- Centres and carries the lower end of a film roll that stands upright and unwinds as a bale is wrapped.
- Roll: cardboard core of 76 mm bore, film up to 260 mm across and 500 mm wide, about 22 kg.
- The core is also pressed down by a spring, with up to 180 N.
- Below is a flat, painted steel shelf. A fixed steel spindle, 25 mm across, stands up from it. On two sides the shelf ends 42 and 45 mm from the spindle's axis; on the others it reaches well past the core.
- The part turns with the roll, on shelf and spindle, without grease that could soil the film.
- The film's edge must not rub on the shelf.
- Outdoors, wet, -10 to 45 °C.
- 300 a year.

The ring slides on painted steel under about 0.4 kN, dry and wet. PA6 does that without grease and doesn't rust. At 300 a year I turn it from 100 mm rod; a mould isn't worth making.

It has two steps. A flange 96 mm across and 5 mm thick carries the core's end and lifts the film's edge 5 mm off the shelf. A spigot 73 mm across and 25 mm long centres the core.

PA6 swells as it takes up water, so the fits are loose: 3 mm in the core and 0.6 mm on the spindle, with a bore of 25.6 mm. Neither harms a roll that turns slowly, and 1 mm would be too little in the core: soaked through, PA6 grows by up to about 3%, which would take a 75 mm spigot to some 77 mm, and it would jam in the 76 mm core. The 73 mm spigot, soaked, measures about 75.2 mm at most and stays free. Chamfers of 1.5 mm at the ends lead the core over the spigot and the ring over the spindle.

The model, in CadQuery:

```python
"""Lower ring."""

import cadquery as cq

FILM_CORE = 76
RING_D = 96
RING_FLANGE = 5
FILM_SPINDLE_D = 25

c = 1.5

result = (
    cq.Workplane("XY")
    .circle(RING_D / 2)
    .extrude(RING_FLANGE)
    .faces(">Z")
    .workplane()
    .circle((FILM_CORE - 3) / 2)  # free in the core even when soaked: PA6 grows by up to 3%
    .extrude(25)
    .faces(">Z")
    .workplane()
    .hole(FILM_SPINDLE_D + 0.6)
    .faces("<Z or >Z")
    .edges()
    .chamfer(c)
)
```
